On the front of a guided air cylinder, a plate joins three rods and carries the customer's tool, which bolts flat to it with four M10 on 130 x 40 mm and two 5 mm pins 66 mm apart. With the middle of its rear face as datum, the piston rod meets it at the centre with a 16 mm end and the guide rods 55 mm to each side with 17.97 mm ends, all necked for 2.5 mm and tapped for M10 x 20 bolts (heads 10 mm high, 43 N m) that enter them by 16.5 mm; the guide rods set the position, and the piston rod must be free to find its own. The centre takes jolts of up to 7.6 kN, the tool weighs up to 20 kg sideways, the room is 165 x 75 mm, and 1,200 are made a year.

Flat C45 bar, milled in two set-ups and nickel plated, gives a plate of 146 x 60 x 16 mm.

Bending settles the material. If the tool adds no stiffness, 7.6 kN at the centre between bolts 130 mm apart makes 247 N m. Across the centre hole, (60 - 17.5) x 16² / 6 leaves 1,813 mm³, so the stress is 136 MPa. Steel bears that for good; aluminium would tire.

The thickness also adds up from the bolts: 10.5 mm of counterbore sinks the heads below the tool face, 2 mm of seat takes each rod, and 3.5 mm stays between them to be clamped.

The guide rods' seats are 18 mm, a close fit. The piston rod's is 16.2 mm, which gives it 0.1 mm all round. Every rod bears on the floor of its seat, as the necks are longer than the seats are deep.

One pin gets a round hole, the other a slot, so that small errors in their spacing do no harm.

The model, in CadQuery:

```python
"""Tool plate. Origin: the middle of the rear face."""

from math import radians, tan
import cadquery as cq

GUIDE_Y = 55
PLATE_T = 16
PLATE_W = 146
PLATE_H = 60
EDGE, LEAD = 0.3, 0.5  # broken edge, lead-in chamfer
DRILL_POINT = 140
M10 = (10, 1.5, 8.5)
DOWEL_D, DOWEL_Y, DOWEL_SLOT_L = 5, 33, 6  # 5 H7 hole and slot, for ISO 2338 pins
DOWEL_DEEP, DOWEL_SLOT_DEEP, DOWEL_PILOT_D, DOWEL_PILOT = 8, 4, 4.8, 9
PLATE_HOLE_Y, PLATE_HOLE_Z = 65, 20
BOLT_CLEAR_D, BOLT_CBORE_D, BOLT_CBORE = 11, 17.5, 10.5
PLATE_SEAT = 2
GUIDE_NECK_D, ROD_NECK_D, ROD_FLOAT = 18, 16, 0.2  # the piston rod finds its own centre

rear_face = cq.Workplane("XY")
tool_face = cq.Workplane(cq.Plane(origin=(0, 0, -PLATE_T), xDir=(1, 0, 0), normal=(0, 0, -1)))

plate = (
    cq.Workplane("XY")
    .rect(PLATE_W, PLATE_H)
    .extrude(-PLATE_T)
    .edges("|Z")
    .chamfer(EDGE)
    .faces("<Z or >Z")
    .edges()
    .chamfer(EDGE)
)

# bolt holes, with seats for the guide rods and the piston rod in the rear face
plate = (
    plate.copyWorkplane(tool_face)
    .pushPoints([(-GUIDE_Y, 0), (0, 0), (GUIDE_Y, 0)])
    .cboreHole(BOLT_CLEAR_D, BOLT_CBORE_D, BOLT_CBORE)
    .copyWorkplane(rear_face)
    .pushPoints([(-GUIDE_Y, 0), (GUIDE_Y, 0)])
    .circle(GUIDE_NECK_D / 2)
    .cutBlind(-PLATE_SEAT)
    .copyWorkplane(rear_face)
    .circle((ROD_NECK_D + ROD_FLOAT) / 2)
    .cutBlind(-PLATE_SEAT)
    .faces("<Z or >Z")
    .edges("%CIRCLE")
    .chamfer(EDGE)
)

# tapped through
plate = (
    plate.copyWorkplane(rear_face)
    .rarray(2 * PLATE_HOLE_Y, 2 * PLATE_HOLE_Z, 2, 2)
    .hole(M10[0])
    .faces("<Z or >Z")
    .edges(cq.selectors.RadiusNthSelector(0))
    .chamfer(LEAD)
)

# locating hole, ending in the drill's point, and its slot
dowel_r, pilot_r = DOWEL_D / 2, DOWEL_PILOT_D / 2
dowel_hole = (
    cq.Workplane("XZ", origin=(-DOWEL_Y, 0, -PLATE_T))
    .polyline(
        [
            (0, 0),
            (dowel_r + EDGE, 0),
            (dowel_r, EDGE),
            (dowel_r, DOWEL_DEEP),
            (pilot_r, DOWEL_DEEP),
            (pilot_r, DOWEL_PILOT),
            (0, DOWEL_PILOT + pilot_r / tan(radians(DRILL_POINT / 2))),
        ]
    )
    .close()
    .revolve(360, (0, 0), (0, 1))
)
plate = (
    plate.cut(dowel_hole)
    .copyWorkplane(tool_face)
    .center(DOWEL_Y, 0)
    .slot2D(DOWEL_SLOT_L, DOWEL_D)
    .cutBlind(-DOWEL_SLOT_DEEP)
)

result = plate
```
